On top of a robot arm, an air fitting and a brake release button are fixed to a 3 mm plate below the plastic cover, and the cover must lift off past them. One design of part, used under both, fills the cover's openings. From the plate's top face, the cover's outside is at 6 mm, and its two openings are 47 mm across, 50 mm apart. Both devices have M16 threads and a 2.5 mm nut under the plate. The fitting's thread is 20 mm long below a hexagon 22 mm across flats, which must sit above the cover. The button's is 15 mm long below an 18 mm flange, and its top stands 2.3 mm above its seat. It must not be pressed by an arm leaning on the cover. Seen and touched daily; 2,000 a year.

One stepped disc can serve both devices if its recess takes the button's flange but not the fitting's hexagon. I make the recess 19 mm across: the 18 mm flange drops in, and the 22 mm hexagon bridges it and sits on top.

The disc is 9 mm high, so it stands 3 mm above the cover. The recess is 4.5 mm deep, which leaves the button's top 2.2 mm below the rim: a finger reaches it, a forearm does not. Through disc, plate and nut the fitting needs 14.5 mm of its 20 mm thread, and the button 10 of its 15.

An outside of 45 mm leaves a 1 mm gap round it in the cover, so the cover lifts off freely. The hole is 16.2 mm.

Turned from 6061 bar and anodised dark grey, it keeps its looks under daily handling, and 2,000 a year would not repay a mould.

The part in CadQuery (millimetres):

```python
"""Bezel."""

import cadquery as cq

LEAD_IN = 0.5
BEZEL_D, BEZEL_H, BEZEL_SINK, PANEL_HOLE = 45, 9, 4.5, 16.2

sink = 9.5

bezel = (
    cq.Workplane("XY")
    .circle(BEZEL_D / 2)
    .extrude(BEZEL_H)
    .faces("<Z").edges().chamfer(LEAD_IN)
    .faces(">Z").edges().chamfer(0.8)
    .faces(">Z").workplane(origin=(0, 0, BEZEL_H))
    .cboreHole(PANEL_HOLE, 2 * sink, BEZEL_SINK)
    .faces("<Z").edges(cq.selectors.RadiusNthSelector(0)).chamfer(0.3)
    .faces(">Z").edges(cq.selectors.RadiusNthSelector(0)).chamfer(0.3)
)

result = bezel
```
